A drive unit steers by walking a pinion round this fixed gear, outdoors and without a cover; 200 are needed a year. The pinion has 32 teeth of module 2.5, is 38 mm wide and runs 280 mm from the steering axis at 6:1, with 1,340 N·m on the gear and 2,400 at peak. Heights count down from the gear's top face, which lies under a chassis plate with two 8 mm dowels on a 320 mm circle at 15° and 195°. A slewing bearing's 293.9 mm outer ring seats at 10 mm, under 12 M8 screws on 274 mm, the first at 15°. Its inner ring turns with the turntable, and the screw heads on it reach 209 mm across and rise to 8 mm. The turntable's surface is at 44 mm. Two hexagonal trip studs, 23 mm long and 19 mm across flats, with M8 threads hang at radius 210, at 25° and 275°, 2 mm clear of a sensor face at 38 mm. Two 20 mm stop blocks hang at −53° and 233°, each on two M10 screws 182 mm out and 14 mm either side of its centre line; they must overlap a moving block whose top is at 24 mm.

At 6:1 the gear has 192 teeth and a 480 mm pitch circle. Peak tooth force is 2,400 / 0.24 = 10 kN. On a 36 mm face that bends a tooth to about 10,000 / (36 × 2.5 × 0.48) = 231 MPa, which suits C45 with induction-hardened teeth.

The blank is flame cut from plate, faced, milled out from below and hobbed. What remains is a 13 mm web inside a toothed rim. The web puts the studs' ends at 36 mm, 2 mm from the sensor, and lets the stop blocks overlap by 9 mm. The rim's 452 mm bore leaves 10.9 mm of steel under the tooth roots and room for the studs.

A 294 mm recess, 3 mm deep, centres the bearing. The dowel holes are reamed together with the chassis plate. The 248 mm opening clears the inner ring's screw heads, which rise 2 mm above the bearing's seat, lets the leads through and saves weight.

The part in FreeCAD (millimetres):

```python
"""Ring gear. z = 0 is its underside and z points up, so the top face, from which the brief counts down, is at z = 36. PLATE_Z and GEAR_Z are heights above the floor."""

import math
import FreeCAD as App
import Part
from FreeCAD import Vector

LEAD = 0.5  # lead-in chamfer
CLEAR = {5: 5.5, 6: 6.6, 8: 9, 10: 11, 12: 13.5}
PLATE_Z = 666
PLATE_T = 12
PLATE_TOP = PLATE_Z + PLATE_T
SWITCH_R = 210
SWITCH_HOLES = (150, 270, 30)
STEER_RANGE = 120
STOP_R = 182
STOP_HALF = 9
STOP_SCREW = 14
OVERRUN = 5
DOG_ANGLES = [SWITCH_HOLES[0] + s * (STEER_RANGE + OVERRUN) for s in (-1, 1)]  # a dog's edge trips the switch 1.5 degrees beyond the range
STOP_ANGLES = [90 + s * (STEER_RANGE + OVERRUN + 2 * STOP_HALF) for s in (-1, 1)]
GEAR_M = 2.5
GEAR_TEETH = 192
GEAR_BACKLASH = 0.18
GEAR_Z, GEAR_H = 686, 36
GEAR_BORE, GEAR_RIM_ID, GEAR_WEB = 248, 452, 13
RACE_H = 30
RACE_STEP = 6
RACE_SEAT = 2
OUTER_D = 294
OUTER_PCD = 274
RACE_SCREWS = 12
INNER_Z = PLATE_TOP - RACE_SEAT
OUTER_Z = INNER_Z + RACE_STEP
CHASSIS_PCD = 320
DOWEL_D = 8
CHASSIS_DOWELS = (15, 195)


def polar(r, angle):
    return r * math.cos(math.radians(angle)), r * math.sin(math.radians(angle))


def circle_of(pcd, count, start=0):
    return [polar(pcd / 2, start + k * 360 / count) for k in range(count)]


def turned(point, angle):
    return polar(math.hypot(*point), math.degrees(math.atan2(point[1], point[0])) + angle)


OUTER_HOLES = circle_of(OUTER_PCD, RACE_SCREWS, 15)
GEAR_DOWEL_HOLES = [polar(CHASSIS_PCD / 2, a) for a in CHASSIS_DOWELS]
DOG_HOLES = [polar(SWITCH_R, a) for a in DOG_ANGLES]
STOP_HOLES = [(STOP_R, s * STOP_SCREW) for s in (-1, 1)]
GEAR_STOP_HOLES = [turned(hole, a) for a in STOP_ANGLES for hole in STOP_HOLES]


def bore(d, z0, z1, lead=LEAD):
    """A round opening from z0 up to z1, with a lead-in at its lower end."""
    opening = Part.makeCylinder(d / 2, z1 - z0, Vector(0, 0, z0))
    return opening.fuse(Part.makeCone(d / 2 + lead, d / 2, lead, Vector(0, 0, z0))).removeSplitter()


def involute(module, teeth, angle, backlash, radius):
    """Half the angle, in radians, that a tooth takes up at a radius."""
    pitch_r, pressure = module * teeth / 2, math.radians(angle)
    roll = math.acos(min(1, pitch_r * math.cos(pressure) / radius))
    return (math.pi * module / 2 - backlash) / (2 * pitch_r) + math.tan(pressure) - pressure - math.tan(roll) + roll


def toothed(module, teeth, angle=20, backlash=0.0, addendum=1.0, dedendum=1.25):
    """The outline of a spur gear or spline with a tooth on +x."""
    pitch_r = module * teeth / 2
    root, tip = pitch_r - dedendum * module, pitch_r + addendum * module
    flank = [(r, math.degrees(involute(module, teeth, angle, backlash, r))) for r in (root, (root + tip) / 2, tip)]
    flanks = []
    for k in range(teeth):
        at = k * 360 / teeth
        for side, way in ((-1, flank), (1, flank[::-1])):
            flanks.append([Vector(*polar(r, at + side * half), 0) for r, half in way])
    edges = []
    for k, (a, b, c) in enumerate(flanks):
        following = flanks[(k + 1) % len(flanks)][0]
        edges += [Part.Arc(a, b, c).toShape(), Part.LineSegment(c, following).toShape()]
    return Part.Face(Part.Wire(edges))


def holes(d, spots):
    """Drills right through the gear."""
    return [Part.makeCylinder(d / 2, GEAR_H, Vector(x, y, 0)) for x, y in spots]


recess = OUTER_Z + RACE_H - GEAR_Z
gear = toothed(GEAR_M, GEAR_TEETH, backlash=GEAR_BACKLASH).extrude(Vector(0, 0, GEAR_H))
gear = gear.cut(bore(GEAR_RIM_ID, 0, GEAR_H - GEAR_WEB, 1))
gear = gear.cut(bore(OUTER_D, GEAR_H - GEAR_WEB, recess))
gear = gear.cut(Part.makeCylinder(GEAR_BORE / 2, GEAR_H))
gear = gear.cut(
    holes(CLEAR[8], OUTER_HOLES)
    + holes(DOWEL_D, GEAR_DOWEL_HOLES)
    + holes(8, DOG_HOLES)
    + holes(10, GEAR_STOP_HOLES)
)

result = gear
Part.show(result)
```
